Four of these fix the legs of a spraying drone to the flat underside of its body; that makes 12,000 a year.

Datum: the point where the leg's axis meets the body's floor. The leg runs down and outward, 20 degrees from vertical. It is an aluminium tube, 19.05 mm outside, whose end lies 8 mm down the axis from the datum. A 4.2 mm cross hole goes through it fore and aft, 36 mm down.

The floor has four M3 threaded inserts, 6 mm deep, at 12 mm inboard and outboard and 18 mm fore and aft of the datum. The seat must lie flat on it.

A hard landing pushes up with 204 N at the skid, 432 mm down the leg. The tank's clamp, 185 mm down, braces the leg, but don't count on it. In flight the full tank hangs from the four legs alone, with the batteries and the pump: about 16 kg, so 40 N a leg, and 90 N in the hardest climb. The piece gets wet with farm chemicals and is hosed down daily.

The skid lies 148 mm outboard, so 204 N makes 30 N m at the floor. A flange of about 38 x 46 mm, 5 mm thick, spreads that over four M3 screws; the two inboard ones take about 0.4 kN each.

The tube sits in a 19.25 mm bore that reaches 48 mm down the leg. A ledge at its top stops the tube, and an M4 bolt through flat pads holds it. In flight this bolt bears the tank's pull; 90 N at most 63 mm outboard makes 5.7 N m at the floor, far below the landing's 30. The bolt runs fore and aft, where splay bending stresses the wall least. Near the tube's end the wall alone sees about 25 MPa, and webs from the flange lower that.

It is moulded in PA6-GF30 and drawn along the leg's axis, so the bore is a plain core. The flange therefore lies aslant in the mould. A 0.8 mm step round its seat keeps gate and parting line off the body's floor. The middle and the pads are cored from above to avoid thick lumps. Screw and bolt holes are drilled in a jig.

CAD program (build123d, mm):

```python
"""Leg socket. Z runs up the leg; the flange lies against the body's floor."""

import math
from build123d import *

DRAFT = 0.6  # mouldings, degrees
M3_CLEAR = 3.4
M4_CLOSE = 4.2
LEG_D = 19.05
LEG_SPLAY = 20
LEG_HEAD = 8
FITTING_D = 25.5
FITTING_PLAY = 0.2
PAD_R = 14
FOOT_SIZE, FOOT_T, FOOT_SCREWS, LEG_SOCKET_L, LEG_BOLT = (38, 46), 5, [(x, y) for x in (-12, 12) for y in (-18, 18)], 48, 36
FOOT_RELIEF = 0.8  # a step round the seat keeps gate and parting line off the body's floor
CUT = Mode.SUBTRACT
UP = (Align.CENTER, Align.CENTER, Align.MIN)


def lean(depth, angle=DRAFT):
    return depth * math.tan(math.radians(angle))


def level(z):
    return Plane.XY.offset(z)


def outline(corners, plane=Plane.XY, radius=0):
    """A sketch through corners (x, y) or (x, y, radius)."""
    if sum(a[0] * b[1] - b[0] * a[1] for a, b in zip(corners, [*corners[1:], corners[0]])) < 0:
        corners = corners[::-1]
    with BuildSketch(plane) as sketch:
        Polygon(*[c[:2] for c in corners], align=None)
        radii = {tuple(c[:2]): c[2] if len(c) > 2 else radius for c in corners}
        for r in sorted(set(radii.values()) - {0}):
            fillet([v for v in sketch.vertices() if any(radii[c] == r and math.dist(c, (v.X, v.Y)) < 1e-6 for c in radii)], r)
    return sketch.sketch


def oblong(w, h, radius=0, plane=Plane.XY, at=(0, 0)):
    return outline([(at[0] + i * w / 2, at[1] + j * h / 2) for i, j in ((-1, -1), (1, -1), (1, 1), (-1, 1))], plane, radius)


def drafted(sketch, amount, taper=DRAFT, both=False, mode=Mode.ADD):
    """Extrudes a sketch with flat and conical sides that lean in."""
    face = sketch.faces()[0]
    plane = Plane(face.center(), z_dir=face.normal_at())
    flat = plane.to_local_coords(face)
    prism = Solid.extrude_taper(flat, flat.normal_at() * abs(amount), taper)
    add([plane * (prism if side > 0 else prism.mirror(Plane.XY)) for side in ((1, -1) if both else (amount,))], mode=mode)


def rod(a, b, d, end_d=None, mode=Mode.ADD):
    """A cylinder or cone from point a to point b."""
    way = Vector(b) - Vector(a)
    with Locations(Plane(origin=a, z_dir=way).location):
        if end_d is None:
            Cylinder(d / 2, way.length, align=UP, mode=mode)
        else:
            Cone(d / 2, end_d / 2, way.length, align=UP, mode=mode)


def boss(root, tip, d, angle=DRAFT, mode=Mode.ADD):
    """A drafted boss or cored hole, d across at its tip."""
    rod(root, tip, d + 2 * lean((Vector(tip) - Vector(root)).length, angle), d, mode)


def holes(places, d, z0, z1):
    with Locations(*[(x, y, min(z0, z1)) for x, y in places]):
        Cylinder(d / 2, abs(z1 - z0), align=UP, mode=CUT)


LEG_BORE = LEG_D + FITTING_PLAY
SPLAYED = Rot(0, -LEG_SPLAY, 0)


def socket_bore(seat, mouth, d):
    """A tube's seat with its lead-in."""
    way = (Vector(mouth) - Vector(seat)).normalized()
    rod(seat, mouth, d, mode=CUT)
    rod(Vector(mouth) - way * 0.6, mouth, d, d + 1.2, CUT)


drilled = True

flange = Plane(SPLAYED.inverse())
with BuildPart() as foot:
    drafted(oblong(FOOT_SIZE[0] * math.cos(math.radians(LEG_SPLAY)), FOOT_SIZE[1], 5, level(10)), -24)
    split(bisect_by=flange.offset(-FOOT_T), keep=Keep.TOP)
with BuildPart() as socket:
    boss((0, 0, 10), (0, 0, -LEG_SOCKET_L), FITTING_D - 0.5)
    drafted(oblong(10, 2 * (PAD_R + lean(LEG_BOLT + 10)), 0, level(10)), -LEG_SOCKET_L - 6)
    loft([oblong(w, t, 0, level(z)) for w, t, z in ((36, 3.6, 10), (FITTING_D + 1, 2.4, 6 - LEG_SOCKET_L))], ruled=True)
    add(foot.part)
    split(bisect_by=flange.offset(-FOOT_RELIEF), keep=Keep.BOTTOM)
    drafted(oblong(*[size - 2 * FOOT_RELIEF for size in FOOT_SIZE], 5, flange.offset(-FOOT_RELIEF)), FOOT_RELIEF, LEG_SPLAY + 5)
    socket_bore((0, 0, -LEG_HEAD), (0, 0, -LEG_SOCKET_L), LEG_BORE)
    boss((0, 0, 10), (0, 0, -LEG_HEAD), LEG_D - 3, 5, CUT)
    with Locations((0, 2.4 - PAD_R), (0, PAD_R - 2.4)):
        boss((0, 0, 10), (0, 0, -6), 2.4, 1, CUT)
    if drilled:
        rod((0, -LEG_D, -LEG_BOLT), (0, LEG_D, -LEG_BOLT), M4_CLOSE, mode=CUT)
        with Locations(flange.location):
            holes(FOOT_SCREWS, M3_CLEAR, 0, -FOOT_T)

result = socket.part
```
